Sheets of this kind make the 100 mm stator stack of a servo motor with 12 tooth coils and 8 rotor poles. All positions are from the motor's axis, with +Y up.
- Housing bore: 78 mm, shrunk on with 0.09 mm.
- Rotor: 43 mm across; it needs 0.5 mm of air all round.
- Coils: 56 turns of 0.7 mm wire on each tooth, laid by a needle 1.5 mm wide. The first tooth is 15° from +Y toward −X.
- Two 3 mm radial pins reach in to radius 37.6 mm behind that first tooth and take 17 N m.
- End insulators: six 2.08 mm pegs at radius 36 mm, behind every second tooth, starting with the second.
- The rotor needs as many sheets of the same material, each under 38 mm across.
- 800,000 a year.

At 800,000 a year a progressive die is the only sensible process. The bore is 44 mm, so the rotor's sheet can be punched from its scrap and one strip serves both.

The sheet is 0.5 mm electrical steel. Teeth are 5.6 mm wide. With 12 teeth and 8 poles, neighbouring teeth are 120° apart in phase, so the yoke's peak flux is 1/√3 of a tooth's and the yoke needs 5.6/√3 = 3.2 mm; at the middle of a slot it has 3.3 mm, so there is next to nothing to spare. Slot mouths are 2.5 mm, which lets the 1.5 mm needle in with room for slot lining, and slot corners have a 0.6 mm radius.

The outside is 78.09 mm, which gives the shrink fit. One notch, 3.1 mm wide and down to radius 37.4 mm, takes both pins, so it sets the stack's angle as well as carrying torque. The six peg holes are 2.0 mm, a press fit for the pegs, and lie behind the teeth, clear of the narrow yoke at the slots.

CAD program (CadQuery, mm):

```python
"""Stator lamination."""

import math
import cadquery as cq

STATOR_D = 78
DOWEL_D = 3
SHEET_T = 0.5
TEETH, BORE_D, TOOTH_W, SLOT_MOUTH = 12, 44, 5.6, 2.5
TIP_R, YOKE_R, SLOT_FILLET = 23.5, 34.5, 0.6  # along a tooth: under its tip, and at its root
TOOTH_PITCH = 360 / TEETH
FIRST_TOOTH = TOOTH_PITCH / 2  # from +Y, which runs through the middle of a slot
STATOR_SHRINK = 0.09  # it centres the stack; above 100 C the aluminium housing may have grown off it, so the torque goes through two pins and the resin cast round the coils
NOTCH_W = DOWEL_D + 0.1
NOTCH_R = 37.4
PEG_R = 36
PEG_HOLE_D = 2
PUNCH_R = 0.25


def tan(degrees):
    return math.tan(math.radians(degrees))


def polar(r, degrees):
    return r * math.cos(math.radians(degrees)), r * math.sin(math.radians(degrees))


def at_points(edge, points):
    center = edge.Center()
    return any(math.dist((center.x, center.y), p) < 0.01 for p in points)


def beside_tooth(across, along):
    """A point of the slot that lies on +Y, given across and along the tooth on its +X side."""
    c, s = polar(1, TOOTH_PITCH / 2)
    return along * s - across * c, along * c + across * s


def both_sides(half):
    """An outline from its +X half, whose last point lies on the Y axis."""
    return half + [(-x, y) for x, y in reversed(half[:-1])]


def slot_wall(inset, lip):
    """From under a tooth's tip to the middle of the slot's floor."""
    flank, tip, floor = TOOTH_W / 2 + inset, TIP_R + inset, YOKE_R - inset
    return [beside_tooth(TOOTH_W / 2 + lip, tip), beside_tooth(flank, tip), beside_tooth(flank, floor), beside_tooth(floor * tan(TOOTH_PITCH / 2), floor)]


TIP_OVERHANG = TIP_R * tan(TOOTH_PITCH / 2) - SLOT_MOUTH / 2 / math.cos(math.radians(TOOTH_PITCH / 2)) - TOOTH_W / 2
SLOT = both_sides([(SLOT_MOUTH / 2, BORE_D / 2 - 1), *slot_wall(0, TIP_OVERHANG)])
TOOTH_TURNS = [FIRST_TOOTH + k * TOOTH_PITCH for k in range(TEETH)]
PEG_HOLES = [polar(PEG_R, 90 + turn) for turn in TOOTH_TURNS[1::2]]

slot = (
    cq.Workplane("XY")
    .polyline(SLOT)
    .close()
    .extrude(SHEET_T)
    .edges("|Z")
    .filter(lambda e: at_points(e, SLOT[2:-2]))
    .fillet(SLOT_FILLET)
)

notch = (
    cq.Workplane("XY")
    .box(NOTCH_W, NOTCH_W, SHEET_T, centered=(False, True, False))
    .edges("|Z")
    .fillet(PUNCH_R)
    .translate((NOTCH_R, 0, 0))
    .rotate((0, 0, 0), (0, 0, 1), 90 + FIRST_TOOTH)
)

sheet = (
    cq.Workplane("XY")
    .circle((STATOR_D + STATOR_SHRINK) / 2)
    .circle(BORE_D / 2)
    .pushPoints(PEG_HOLES)
    .circle(PEG_HOLE_D / 2)
    .extrude(SHEET_T)
    .cut(notch)
)
for k in range(TEETH):
    sheet = sheet.cut(slot.rotate((0, 0, 0), (0, 0, 1), k * TOOTH_PITCH))

result = sheet
```
